- 16 a year. Two of these hold and drive the plastic nose of a rover's propulsion screw.
- Datum: z = 0 at the mouth of the seat in the aluminium cap; z points outward.
- Cap: M5 thread, 11 mm deep, with a 90° countersink 9 mm across at z = 0.
- Nose: a reamed 8 mm hole from z = 0.2 to its outer surface at about z = 11.5.
- The pair passes 8 N m at about 35 mm from the axis, in both directions.
- Nothing may stand out of the nose, where it would catch weed or stones.
- It goes in and comes out through the 8 mm hole, with a hand key, in the field.
- It stands in water and wet sand.

No head can pass an 8 mm hole that the shank should also fill, so the screw has none. Its shoulder, 7.9 mm across, is the largest diameter and does the driving: 8 / 0.035 / 2 = 114 N. A thread alone in the plastic would cut its way loose.

Below the shoulder a 90° cone leads the screw into the hole, then seats in the cap's countersink. That centres it and gives the M5 thread something to pull against. Tightened to 2 N m, the thread pulls with about 2 kN, or 176 MPa in the 3.8 mm relief behind it.

The top stands at z = 9.5, about 2 mm below the nose's surface. A 4 mm hexagon socket, 3.5 mm deep, takes the key. Thread, cone and shoulder are turned in one chucking, so they share an axis. I choose stainless 303 because it cuts cleanly and resists rust; it is passivated after broaching.

The model, in CadQuery:

```python
"""Tip screw. z = 0 is the mouth of its seat."""

import math

import cadquery as cq

TIP_HOLE = 8
TIP_SCREW_PLAY, TIP_SCREW_TOP, TIP_SCREW_IN = 0.1, 9.5, 9.5  # off the shoulder; how far it stands out of the drive cap, and how far it goes in
TIP_THREAD = 5
TIP_SCREW_NECK = (3.8, 1.5)
TIP_SEAT = 9
TIP_SOCKET, TIP_SOCKET_PILOT = (4.05, 3.5), (4.1, 5)  # across and deep
EDGE = 0.5  # chamfer on turned ends
TIP_SHOULDER_D, TIP_CONE_END = TIP_HOLE - TIP_SCREW_PLAY, (TIP_THREAD - TIP_SEAT) / 2
TIP_SCREW_OUT = [(TIP_THREAD - 2 * EDGE, -TIP_SCREW_IN), (TIP_THREAD, EDGE - TIP_SCREW_IN), (TIP_THREAD, TIP_CONE_END), (TIP_SHOULDER_D, (TIP_SHOULDER_D - TIP_SEAT) / 2),
                 (TIP_SHOULDER_D, TIP_SCREW_TOP - EDGE), (TIP_SHOULDER_D - 2 * EDGE, TIP_SCREW_TOP)]


def turned(outside, inside):
    """The solid turned from the half section between an outside and an inside outline."""
    section = [(d / 2, z) for d, z in outside + inside[::-1]]
    return cq.Workplane("XZ").polyline(section).close().revolve(360, (0, 0), (0, 1))


def ring(bore, outside, z0, z1):
    return cq.Workplane("XY", origin=(0, 0, z0)).circle(outside / 2).circle(bore / 2).extrude(z1 - z0)


def drilled(d, depth, top):
    """A drilled hole, with the cone that a drill leaves at its floor."""
    return turned([(0, top - depth - 0.3 * d), (d, top - depth), (d, top)], [(0, top)])


def hexagon(across, z, height):
    return cq.Workplane("XY", origin=(0, 0, z)).polygon(6, across / math.cos(math.pi / 6)).extrude(height)


screw = (
    turned(TIP_SCREW_OUT, [(0, -TIP_SCREW_IN), (0, TIP_SCREW_TOP)])
    .cut(ring(TIP_SCREW_NECK[0], TIP_HOLE, TIP_CONE_END - TIP_SCREW_NECK[1], TIP_CONE_END))  # the thread's relief
    .cut(drilled(*TIP_SOCKET_PILOT, TIP_SCREW_TOP))
    .cut(hexagon(TIP_SOCKET[0], TIP_SCREW_TOP - TIP_SOCKET[1], TIP_SOCKET[1]))
)

result = screw
```
